Between the two belts of a robot's conveyor deck lie stops, sensors and wiring. A cover has to keep fingers and dropped screws out. x runs along the belts from the deck's centre, and z counts from the floor.

- Pallets pass with their underside at z 850.
- Support: two cross members at x ±125, top at z 842, with sliding M5 nuts.
- Free width between the belts' side guards: 267 mm.
- Stops, 160 wide, rise and fall at x 163.8 to 176 on both sides.
- Sensors of 12 mm diameter look up at (-184, -111.5), (0, 113) and (184, 111.5).
- Left end: a free-turning tube, 22 mm, at x -222.5, z 825.6. Right end: a fixed ledge at z 834, x 236 to 251.
- No gap over 5 mm at the ends. A hand may press with 100 N.
- 200 a year; removed often, so keep it light.

Only 8 mm lie between the supports and the pallet, so the cover is a flat sheet: 5052-H32 aluminium, 2 mm thick, laser cut, with both ends bent down. Its top is at z 844, 6 mm below the pallet.

A hand's 100 N midway between the supports bends it over 250 mm: 100 x 250 / 4 over the 167 mm³ that the middle sensor's hole leaves is 37 MPa, with a sag of about 2.7 mm. The weakest place is the stop's slot near the free left end, where 102 mm of sheet remain: 100 N on that end, 45 mm away, gives about 66 MPa if both sides of the slot share it. With the hand at one corner, the 51 mm on that side take nearly all of it: up to 132 MPa. Bought to ASTM B209, the alloy in this temper yields at 160 MPa or a little under at the least, so it takes that without a rib. EN 485-2 lets it yield at 130 MPa, so the order must name the former.

It is 266 mm wide, which leaves 0.5 mm at each side. The right flange stands on the ledge. The left one hangs 30 mm below the sheet's underside and stands 4.5 mm from the tube. The slots leave 2 mm round each stop, which fills the rest. The outer sensors get slots 24 mm long, so they can shift along the belt, and the middle one a 16 mm hole. Four screws hold the sheet, all from above.

CAD program (build123d, mm):

```python
"""Deck guard. Covers the electronics and both stoppers; the right flange stands on the ledge, and the left one hangs beside the tube.

The part's z = 0 lies in the sheet's underside, 842 above the floor.
"""

from build123d import *

THIN_T = 1.5
BEAM_Z = (790, 834)
BEAM_T = 2
FRAME_END = 251
PROFILE = 30
STRAND_Z = 827
CROSS_X = 125
STRIP_Z = STRAND_Z + PROFILE / 2
GUARD_W, GUARD_T, GUARD_BOLTS = 266, 2, 180
GUARD_APRON, GUARD_GAP, EYE_SLOT = (-207, 812), 2, (24, 16)  # x and lower edge of the flange beside the tube; the gap round a stop
BLADE_X = 176
BLADE_W = 160
BLADE_T = 3
STOP_PAD, STOP_FACE_T = (156, 20, 8), 1.2  # it fills the guard's slot over the whole stroke
NIP_SCREWS = (153, 184)
EYES = [(-NIP_SCREWS[1], -1), (0, 1), (NIP_SCREWS[1], 1)]  # place along the belt, and the strand that carries the sensor
EYE_Y = 113
CLEAR = {3: 3.4, 4: 4.5, 5: 5.5, 6: 6.6, 8: 9}
SIDES = (1, -1)
CORNERS = [(1, -1), (-1, -1), (1, 1), (-1, 1)]


def grid(width, height, at=(0, 0)):
    return [(at[0] + sx * width / 2, at[1] + sy * height / 2) for sx, sy in CORNERS]


def pair(span, at=(0, 0)):
    return [(at[0] + s * span / 2, at[1]) for s in SIDES]


def outline(points, radius=0, plane=Plane.XY):
    """A polygon; a corner's third number is a radius of its own."""
    with BuildSketch() as s:
        Polygon(*[p[:2] for p in points], align=None)
        for x, y, *own in points:
            if r := own[0] if own else radius:
                fillet(s.vertices().sort_by_distance((x, y, 0))[0], r)
    face = s.face()
    return plane * (face if face.normal_at().Z > 0 else -face)


def folded(points, t, r, plane=Plane.XZ):
    """The section of sheet t thick, bent to inside radius r, that lies on the left of the line through points."""
    corners = [Vector(p) for p in points]
    ways = [(b - a).normalized() for a, b in zip(corners, corners[1:])]
    near, far = [], []
    for p, a, b in zip(corners, ways[:1] + ways, ways + ways[-1:]):
        turn = a.cross(b).Z
        q = p + Vector(-a.Y - b.Y, a.X + b.X) * (t / (1 + a.dot(b)))
        radii = (0, 0) if abs(turn) < 1e-6 else (r + t, r) if turn > 0 else (r, r + t)
        near.append((p.X, p.Y, radii[0]))
        far.append((q.X, q.Y, radii[1]))
    return outline(near + far[::-1], plane=plane)


def holes(d, at, plane=Plane.XY, depth=None):
    with Locations(plane), Locations(*at):
        Hole(d / 2, depth)


def packing(x):
    """The end sensors' brackets lie on the belts' side guards, which are THIN_T thick."""
    return THIN_T if x else 0


EYE_PLACES = [(x, s * (EYE_Y - packing(x))) for x, s in EYES]

(left, low), right, t = GUARD_APRON, FRAME_END - BEAM_T, GUARD_T
stop = BLADE_T + STOP_PAD[2] + STOP_FACE_T
with BuildPart() as p:
    extrude(folded([(right, BEAM_Z[1] - STRIP_Z), (right, t), (left, t), (left, low - STRIP_Z)], t, t), GUARD_W / 2, both=True)
    with BuildSketch():
        with Locations(*pair(2 * BLADE_X - stop)):
            RectangleRounded(stop + 2 * GUARD_GAP, BLADE_W + 2 * GUARD_GAP, GUARD_GAP)
        with Locations(*EYE_PLACES[::2]):
            SlotOverall(*EYE_SLOT)
    extrude(amount=t, mode=Mode.SUBTRACT)
    holes(CLEAR[5], grid(2 * CROSS_X, GUARD_BOLTS))
    holes(EYE_SLOT[1], [EYE_PLACES[1]])

result = p.part
```
